This part closes the tail of a small electric aircraft and carries its pusher motor. Datum: the thrust line, at the shells' rear edge.

The two thin body shells end there in a rounded opening about 71 wide, reaching 36.5 above and 36.5 below the thrust line. Ten millimetres further forward it is about 77 wide and 76 high. Your part joins both shells.

The motor has a flat flange, 74 across, with four M3 screws on a 67 mm circle at 45 degrees to the vertical. Its three leads come forward through 12 mm holes on a 40 mm circle, and its cooling holes lie on the same circle. Keep all of them open.

The motor pushes forward with 30 N and twists with up to 0.85 N m. It is unscrewed for repairs, so the threads must last. Air reaches 45 °C. Build rate: 150 a year.

Thrust presses the motor against this piece, so the bond to the shells works in shear. A rim 10 mm deep gives roughly 225 x 10 = 2,250 mm² of bond, and 30 N over that is only 0.013 MPa. The rim follows the inside of both shells, less the glue line.

The middle is open, 58 mm across. The lead and cooling holes reach out to a radius of 20 + 6 = 26 mm, so all of them clear the edge at 29. What remains is a ring about 6 mm wide at the sides and 7 above and below.

The screws stand at a radius of 33.5 mm. Round each one the opening keeps a boss of 6 mm radius, with a 4 mm hole for a melted-in M3 insert. Brass threads survive repeated removal better than threads cut in nylon.

PA12 printed from powder gives the tapering outline and the bosses in one piece, with no tool to pay for at this volume.

The model, in CadQuery:

```python
"""Firewall, drawn in its place on the aircraft: X runs aft and Z up, and the brief's datum lies at (1341, 0, 191)."""

import math
import cadquery as cq

UPPER, LOWER = 1, -1
GLUE = 0.1  # bond line
TAIL_X = 1341
ROOT_Y = 430  # outer wing joint
CHORD_Z = 234  # height of the leading edge
BODY_SIDE = [(136, 208, 208), (141, 217, 199), (152, 226, 191), (190, 252, 171), (244, 279, 154), (297, 296, 143), (351, 308.5, 137),
             (404, 316.5, 134.5), (511, 323, 134), (618, 319, 134.5), (779, 304, 136), (993, 275.5, 139.5), (1207, 245, 143.5),
             (1287, 234.5, 149), (1341, 227.5, 154.5), (1380, 215, 167), (1400, 191, 191)]
SECTIONS = [
    (0, 136, 208, 1400, 191, 1, 0, 0),
    (20, 151, 209.5, 1385, 191, 0.985, 0.4, 0.25),
    (40, 186, 214.5, 1325, 191.7, 0.935, 2, 1.3),
    (65, 244, 222.5, 1231, 194, 0.81, 6, 3.8),
    (95, 317, 229, 1148, 197, 0.52, 16, 10),
    (125, 383, 232.5, 1098, 199, 0.18, 28, 17.5),
    (155, 434, 233.8, 1068, 199.8, 0.03, 33.5, 21),
    (195, 482, CHORD_Z, 1048, 200, 0, 34.5, 21.6),
    (250, 530, CHORD_Z, 1043, 200, 0, 33, 20.8),
    (320, 581, CHORD_Z, 1056, 201, 0, 30.3, 19.2),
    (380, 621, CHORD_Z, 1077, 202.7, 0, 28.5, 18.1),
    (ROOT_Y, 654, CHORD_Z, 1098, 204.5, 0, 27.5, 17.5)]
FIREWALL_T = 10
FIREWALL_PCD = 67
THRUST_Z = 191
INSERT_D = 4


def curve(xs, ys):
    """The batten through these points, as a function."""
    h = [b - a for a, b in zip(xs, xs[1:])]
    carry, bend = [0.0], [0.0]
    for i in range(1, len(h)):
        pivot = 2 * (h[i - 1] + h[i]) - h[i - 1] * carry[-1]
        carry.append(h[i] / pivot)
        bend.append((6 * ((ys[i + 1] - ys[i]) / h[i] - (ys[i] - ys[i - 1]) / h[i - 1]) - h[i - 1] * bend[-1]) / pivot)
    bend.append(0.0)
    for i in range(len(h) - 1, 0, -1):
        bend[i] -= carry[i] * bend[i + 1]

    def value(x):
        i = sum(knot <= x for knot in xs[1:-1])
        a, b = (xs[i + 1] - x) / h[i], (x - xs[i]) / h[i]
        return a * ys[i] + b * ys[i + 1] + ((a ** 3 - a) * bend[i] + (b ** 3 - b) * bend[i + 1]) * h[i] ** 2 / 6
    return value


def share(t):
    """Share of the chord at step t (0 to 1); the steps crowd at both edges."""
    return (1 - math.cos(math.pi * t)) / 2


def step_at(s):
    return math.acos(1 - 2 * min(max(s, 0), 1)) / math.pi


def aerofoil(t):
    """NACA four-digit depth, 1 at its deepest."""
    s = share(t)
    return 2.969 * math.sin(math.pi * t / 2) - 1.26 * s - 3.516 * s ** 2 + 2.843 * s ** 3 - 1.036 * s ** 4


def body_depth(column):
    (x0, z0, _), (x1, z1, _) = BODY_SIDE[0], BODY_SIDE[-1]
    shares = [(row[0] - x0) / (x1 - x0) for row in BODY_SIDE]
    return curve([step_at(s) for s in shares], [abs(row[column] - z0 - s * (z1 - z0)) for row, s in zip(BODY_SIDE, shares)])


def columns(rows):
    return [curve([row[0] for row in rows], [row[k] for row in rows]) for k in range(1, len(rows[0]))]


BODY_DEPTH = {UPPER: body_depth(1), LOWER: body_depth(2)}
ALONG_SPAN = columns([(-row[0], *row[1:]) for row in SECTIONS[:0:-1]] + SECTIONS)


def section(y):
    return [column(abs(y)) for column in ALONG_SPAN]


def airframe(t, y, side):
    """A point on the inside of the body's or the wing's skin."""
    x0, z0, x1, z1, body, above, below = section(y)
    depth = body * BODY_DEPTH[side](t) + (above if side == UPPER else below) * aerofoil(t)
    return x0 + share(t) * (x1 - x0), y, z0 + share(t) * (z1 - z0) + side * depth


def height(x, y, side):
    """Z of the skin over a point of the plan."""
    x0, _, x1 = section(y)[:3]
    return airframe(step_at((x - x0) / (x1 - x0)), y, side)[2]


def filling(stations, half):
    """The room inside the body through these stations, less the bond line."""
    rims = []
    for x in stations:
        width = next(y / 20 for y in range(20 * half, 0, -1) if section(y / 20)[0] < x < section(y / 20)[2])
        ring = []
        for k in range(36):
            a = math.radians(5 + 10 * k)
            y = width * math.cos(a)
            ring.append(cq.Vector(x, y, height(x, y, UPPER if math.sin(a) > 0 else LOWER)))
        middle = sum(ring, cq.Vector()) * (1 / len(ring))
        points = [p + (middle - p).normalized() * (GLUE * (1.5 if p.z > middle.z + 5 else 2.5)) for p in ring]
        rims.append(cq.Wire.assembleEdges([cq.Edge.makeSpline(points, periodic=True, parameters=list(range(37)))]))
    return cq.Solid.makeLoft(rims)


thrust_line = cq.Workplane("YZ", origin=(TAIL_X, 0, THRUST_Z))
bosses = thrust_line.polarArray(FIREWALL_PCD / 2, 45, 360, 4).circle(6).extrude(-FIREWALL_T)
opening = thrust_line.circle(29).extrude(-FIREWALL_T).cut(bosses)
inserts = thrust_line.polarArray(FIREWALL_PCD / 2, 45, 360, 4).circle(INSERT_D / 2).extrude(-FIREWALL_T)

wall = (
    cq.Workplane(obj=filling([TAIL_X - FIREWALL_T * k / 3 for k in (3, 2, 1, 0)], 50))
    .cut(opening)
    .cut(inserts)
)

result = wall
```
